When the cart is parked, two legs at the handle end hold its bed level. Each stands against the outer face of a side panel, inside a pressed channel that is 22 mm deep and straight from 213 to 405 mm above the ground. On the leg's centre line the channel has a 5.2 mm rivet hole 291 mm above the ground, and the panel has one at 235 mm. The lower end sits in a rubber foot with a 21.5 mm bore, 7 mm above the ground. With a full load each leg carries 265 N, and people drag the parked cart sideways, which may add half of that at the foot. Legs get wet with salt water. The yearly need is 6,000.

A round tube fills the channel and stretches the foot's bore by 0.5 mm, so 22 mm across it is. I use 6061-T6 with a 3 mm wall, sawn to 395 mm. That brings the top to 402 mm, just short of where the channel stops being straight.

Dragging is the hard case. Half of 265 N at the ground, 213 mm below the channel's mouth, gives 28 Nm. The section modulus is 753 mm³, so the stress is 37 MPa there and about 45 MPa at the lower rivet hole, which is low for this alloy.

Two 5.2 mm holes take blind rivets, each through one wall only: one in the outer wall, 284 mm from the lower end, and one in the inner wall at 228 mm. The tube is tied to both channel and panel, and no hole weakens both walls at one height. The leg needs only sawing and drilling.

The model, in CadQuery:

```python
"""Leg. z = 0 is its lower end, 7 mm above the ground; +y points away from the side panel."""

import cadquery as cq

RIVET_HOLE = 5.2
TUBE_D, TUBE_WALL = 22, 3
LEG_Z = (7, 402)
LEG_RIVET_Z, LEG_INNER_RIVET_Z = 291, 235  # above the ground; one rivet through the channel, one through the panel
LEG_HOLES = [(LEG_RIVET_Z, 1), (LEG_INNER_RIVET_Z, -1)]

leg = (
    cq.Workplane("XY")
    .circle(TUBE_D / 2)
    .circle(TUBE_D / 2 - TUBE_WALL)
    .extrude(LEG_Z[1] - LEG_Z[0])
)
for z, way in LEG_HOLES:
    leg = leg.cut(
        cq.Workplane("XZ")
        .center(0, z - LEG_Z[0])
        .circle(RIVET_HOLE / 2)
        .extrude(-way * TUBE_D)
    )

result = leg
```
